- A cross shaft in a table's base. Either of two foot pedals turns it, and it swings two cranks that push castors to the floor.
- All positions are from the table's middle. The base rails' inner faces are at 145 mm on both sides.
- Pedals: 14 mm round steel bars that turn in holes in the rails. Each reaches in to 100 mm from the middle and has a 6.2 mm cross hole at 115 mm.
- Cranks: 5 mm plates centred at 137.5 mm, fixed to the shaft for good. Their bores will be cut to suit. Both point the same way, 103° ahead of the pedals' arms in the direction in which a pedal is pressed down. The pedals' cross holes run along their arms.
- Torque from one pedal: 20 Nm, shared by both cranks. The pedals must stay in line with each other.
- Quantity: 300 a year.

The pedal bars already run in the rails, so the shaft needs no bearings of its own. It can be a tube that sleeves over them. 20 x 3 mm tube has a 14 mm bore, which only has to be opened to 14.25 mm for the bars. The sockets are 50 mm deep, and the bars fill 44 mm of them.

20 Nm gives about 17 MPa of shear in the tube, so S235 will do. An M6 screw through each 6.2 mm cross hole drives the joint. At the bar's surface that means 1.4 kN a side, or about 80 MPa on the tube's wall.

The length of 288.4 mm leaves 0.8 mm at each rail.

The cranks are welded on over the sockets and would distort them. So sockets and cross holes are drilled afterwards, in one jig, which locates on the cranks to set the 103° and also lines up the two pedals. The sockets are masked when the shaft is powder-coated.

The model, in CadQuery:

```python
"""Castor shaft."""

import cadquery as cq

SIDES = (-1, 1)
RAIL_TUBE = (30, 60, 2, 4)
PIN_HOLE = 6.2
RAIL_Y = 160
RAIL_IN = RAIL_Y - RAIL_TUBE[0] / 2
SHAFT_D, SHAFT_WALL, SHAFT_HALF, SHAFT_PIN_Y, SHAFT_SOCKET = 20, 3, RAIL_IN - 0.8, 115, 50
KICK_D = 14


def round_stock(d, start, end, bore=0):
    """Round bar or tube along x."""
    profile = cq.Workplane("YZ").workplane(offset=start).circle(d / 2)
    if bore:
        profile = profile.circle(bore / 2)
    return profile.extrude(end - start)


shaft = round_stock(SHAFT_D, -SHAFT_HALF, SHAFT_HALF, SHAFT_D - 2 * SHAFT_WALL)
for face in ("<X", ">X"):
    shaft = shaft.faces(face).workplane(origin=(0, 0, 0)).hole(KICK_D + 0.25, SHAFT_SOCKET)

pin_holes = (
    cq.Workplane("XY")
    .pushPoints([(s * SHAFT_PIN_Y, 0) for s in SIDES])
    .circle(PIN_HOLE / 2)
    .extrude(SHAFT_D, both=True)
)

result = shaft.cut(pin_holes)
```
